Turning a burette's spout turns this selector plug; 2,000 a year. Distances run forward from the small end of its PTFE seat, which tapers 1:5 from 11 to 14 mm across in 15 mm.

At 7.5 mm, a 4 mm port feeds from above and a 2.5 mm drain lies below. The return starts in the room behind the plug. Turning clockwise, seen from the front: 0° delivers; 90° returns; 180° drains the spout while the pump returns. The feed, 0.5 bar, must never be blocked.

An O-ring 14 x 2 lies in a 17.5 mm counterbore from 15 to 17.8 mm. A wave spring, 13 x 17.5, presses backward at 19.8 mm with 55 N. A 12 mm bearing spans 23.5 to 27.3 mm.

The spout's 12.1 mm hole, flatted 5.1 mm below its axis at 0°, sits at 28.4 to 35 mm and near 47.5 mm, held by a 9 mm E-clip. It passes 0.5 N m. Its tube, 4 mm bore, starts at 49.5 mm.

Acids, bleach, steam at 121 °C.

The feed must always have a way out, so delivery and return overlap. I turn the plug from PCTFE, which bears the reagents and is harder than the PTFE seat, so the seat does the bedding in.

A 4 mm cross hole meets the feed. At this radius of 6.25 mm, delivery shuts after 2 x 18.7 = 37°. A groove 3 mm wide and 1.5 mm deep opens the return at 28° and stays open to 180°. A flute leads from it to the room behind the plug. At 180° the cross hole faces the drain.

The 55 N spring bears on a 17 mm flange, which also keeps the O-ring in. It presses the cone home with 55/59 = 0.9 MPa before friction, against 0.05 MPa of liquid, and takes up wear.

The stem is 11.94 mm across, with a flat 5 mm from the axis to turn with the spout and a groove for the clip. A gun-drilled 2.5 mm bore, 50 mm long, holds only 0.25 mL. The barb's 4.4 mm crest stretches the tube by 10%.

The part in OpenSCAD (millimetres):

```openscad
// Selector rotor. z runs forward from its small end; y points up when the spout is at 0°.

$fn = 96;
eps = 0.01;

DISCHARGE = [0, -7];
THROAT_D = 2.5;
PORT_D = 4;
BARB_L = 8;
BARB_CONE = 3;
BARB_H = 0.2;
ROTOR_Y = 0.5;
CONE_R = 5.5;
CONE_L = 15;
CONE_TAPER = 1 / 5;
NECK_SEAL_R = CONE_R + CONE_L * CONE_TAPER / 2;
PORT_Z = ROTOR_Y - DISCHARGE[1];
ROTOR_R = 8.5;
COLLAR_Z = 17.8;
COLLAR_T = 2;
STEM_R = 5.97;
ROTOR_L = 49.5;
STEM_FLAT = 5;
FLAT_Z = 28.3;
CLIP_D = 9;
CLIP_Z = 35.5;
CLIP_W = 1.15;
// it opens before the spout's port shuts, so the pump is never blocked
BYPASS_W = 3;
BYPASS_R = 9.75;
BYPASS_CUT = 10;
BYPASS_FROM = 163;
BYPASS_TO = 260;
// leads the bypass to the room behind the plug
LEAD_D = 4;
LEAD_AT = [-5, -3];
TUBE_BORE = 4;

// A hole that goes down from z = 0.
module drilled(d, depth, point = true)
    rotate_extrude()
        polygon([[0, eps], [d / 2, eps], [d / 2, -depth], [0, -depth - (point ? 0.3 * d : 0)]]);

// The spigot for a tube of this bore, from its shoulder to its point.
function barb(bore, shoulder = 0) = [
    for (p = [[0.05, 0], [0.05, BARB_L - BARB_CONE], [BARB_H, BARB_L - BARB_CONE], [-0.1, BARB_L]])
        [bore / 2 + p[0], shoulder + p[1]]
];

function polar(r, a) = r * [cos(a), sin(a)];

// Points along an arc, without its last one.
function arc(centre, r, from, to) = [
    for (i = [0 : $fn - 1]) centre + polar(r, from + (to - from) * i / $fn)
];

// A slot of this width along an arc about the origin, with round ends.
module slot_arc(r, from, to, width)
    polygon(concat(
        arc([0, 0], r + width / 2, from, to),
        arc(polar(r, to), width / 2, to, to + 180),
        arc([0, 0], r - width / 2, to, from),
        arc(polar(r, from), width / 2, from + 180, from + 360)
    ));

CONE_OUT = [
    [CONE_R - 0.3, 0],
    [CONE_R + 0.15 * CONE_TAPER, 0.3],
    [NECK_SEAL_R, CONE_L],
    [NECK_SEAL_R, COLLAR_Z],
    [ROTOR_R, COLLAR_Z]
];

module rotor()
    difference() {
        rotate_extrude()
            polygon(concat(
                [[0, 0]],
                CONE_OUT,
                [
                    [ROTOR_R, COLLAR_Z + COLLAR_T],
                    [STEM_R, COLLAR_Z + COLLAR_T],
                    [STEM_R, CLIP_Z],
                    [CLIP_D / 2, CLIP_Z],
                    [CLIP_D / 2, CLIP_Z + CLIP_W],
                    [STEM_R, CLIP_Z + CLIP_W],
                    [STEM_R, ROTOR_L - 0.8],
                    [STEM_R - 0.8, ROTOR_L]
                ],
                barb(TUBE_BORE, ROTOR_L),
                [[0, ROTOR_L + BARB_L]]
            ));

        // to the spout
        translate([0, 0, ROTOR_L + BARB_L])
            drilled(THROAT_D, ROTOR_L + BARB_L - PORT_Z, false);
        translate([0, ROTOR_R, PORT_Z])
            rotate([-90, 0, 0])
                drilled(PORT_D, ROTOR_R);

        // bypass
        translate([0, 0, PORT_Z - BYPASS_W / 2])
            linear_extrude(BYPASS_W)
                slot_arc(BYPASS_R, BYPASS_FROM, BYPASS_TO, BYPASS_CUT);
        translate([LEAD_AT[0], LEAD_AT[1], -eps])
            cylinder(d = LEAD_D, h = PORT_Z + eps);

        // flat on the stem
        translate([-STEM_R, -STEM_FLAT - 2 * STEM_R, FLAT_Z])
            cube([2 * STEM_R, 2 * STEM_R, ROTOR_L]);
    }

rotor();
```
